A pool cleaner has two jet nozzles, and only one works at a time. The idle one must close by itself, or it lets in unfiltered water.

The nozzle's flat seat is zero, outward positive, and heights are from the jet's axis. The bore is 58 mm. The seat lies in a recess 66 mm across and 2 mm deep, inside the mouth's rim. A 2 mm pin, 30 mm long, is fixed across a lug 20 mm wide; its axis is 3.2 mm out and 26 mm below the jet's axis. The lug's top is 23.4 mm below it.

The working jet, about 1.4 m/s, must push the valve open and be turned upward: let it open 55° and no more, with the rim as the stop. Suction on the closed valve is up to 5 kPa. No springs. We need 100,000 a year.

The hinge is at the bottom, so an open flap leans outward and has to rise to close. PP is lighter than water: it floats up toward the seat, and the other jet's suction then pulls it shut.

The disc is 63 mm across and overlaps the bore by 2.5 mm, except at the hinge, where a 0.6 mm gap over the lug leaks a little. At 2 mm thick it lies flush in the recess. Suction bends it with about 1.27 x 0.005 MPa x 29² / 2² = 1.3 MPa, and a forked rib on the outside keeps it flat.

The lower edge is cut straight at the hinge and notched for the lug. Two knuckles stand 0.3 mm outside the lug on each side, with holes of 2.24 mm that turn freely on the pin, even with some grit.

Each knuckle has a heel that meets the mouth's rim at 55°, so the flap needs no other stop.

The model, in CadQuery:

```python
"""Nozzle flap, shut. x runs outward along the jet's axis and z up; the nozzle's seat is at x = 184, not at zero."""

import math

import cadquery as cq

SIDES = (-1, 1)
MOUTH_X = 186
SEAT_X, FLAP_R, LUG_Y = 184, 31.5, 10
FLAP_OPEN = 55
FLAP_HEEL = 7
HINGE_X, HINGE_Z = 187.2, -26
FLAP_PIN_PLAY = 1.12


def rod(start, end, r):
    """A cylinder between two points."""
    way = cq.Vector(*end) - cq.Vector(*start)
    return cq.Workplane(obj=cq.Solid.makeCylinder(r, way.Length, cq.Vector(*start), way))


def hinge_hole(r):
    return rod((HINGE_X, -60, HINGE_Z), (HINGE_X, 60, HINGE_Z), r)


KNUCKLE_R = 2.6


def flap_heel():
    """x and z of the heel's corners, with the flap shut. Wide open, its first edge lies on the mouth's rim."""
    rim = MOUTH_X - HINGE_X
    corners = [(rim, -2), (rim, -FLAP_HEEL), (1.2, -FLAP_HEEL), (KNUCKLE_R - 0.1, 0), (0, 0)]
    c, s = math.cos(math.radians(FLAP_OPEN)), math.sin(math.radians(FLAP_OPEN))
    return [(HINGE_X + x * c - z * s, HINGE_Z + x * s + z * c) for x, z in corners]


knuckle, inner, outer = KNUCKLE_R, LUG_Y + 0.3, LUG_Y + 5
thickness = MOUTH_X - SEAT_X
seat = cq.Workplane("YZ", origin=(SEAT_X, 0, 0))
part = (
    seat.circle(FLAP_R).extrude(thickness)
    .cut(seat.center(0, HINGE_Z - 10).rect(80, 20).extrude(thickness))
    .cut(seat.center(0, HINGE_Z).rect(2 * inner, 6.4).extrude(thickness))
)

# the knuckle is round, but square above towards the seat and below on the outside
back, front = HINGE_X - SEAT_X - 1, 2
for side in SIDES:
    width = side * (outer - inner)
    lug = (
        cq.Workplane("XZ", origin=(HINGE_X, -side * inner, HINGE_Z))
        .moveTo(-back, knuckle)
        .lineTo(0, knuckle)
        .threePointArc((knuckle, 0), (front, -math.sqrt(knuckle**2 - front**2)))
        .lineTo(front, -knuckle)
        .lineTo(0, -knuckle)
        .threePointArc((-knuckle, 0), (-back, math.sqrt(knuckle**2 - back**2)))
        .close()
        .extrude(width)
    )
    heel = cq.Workplane("XZ", origin=(0, -side * inner, 0)).polyline(flap_heel()).close().extrude(width)
    part = part.union(lug.union(heel))

# a forked rib stiffens the plate
face = MOUTH_X - 0.3
part = part.union(rod((face, 0, FLAP_R - 2), (face, 0, 0), 1.3))
for side in SIDES:
    part = part.union(rod((face, 0, 3), (face, side * (LUG_Y + 2.6), HINGE_Z + 1.5), 1.2))

result = part.cut(hinge_hole(FLAP_PIN_PLAY))
```
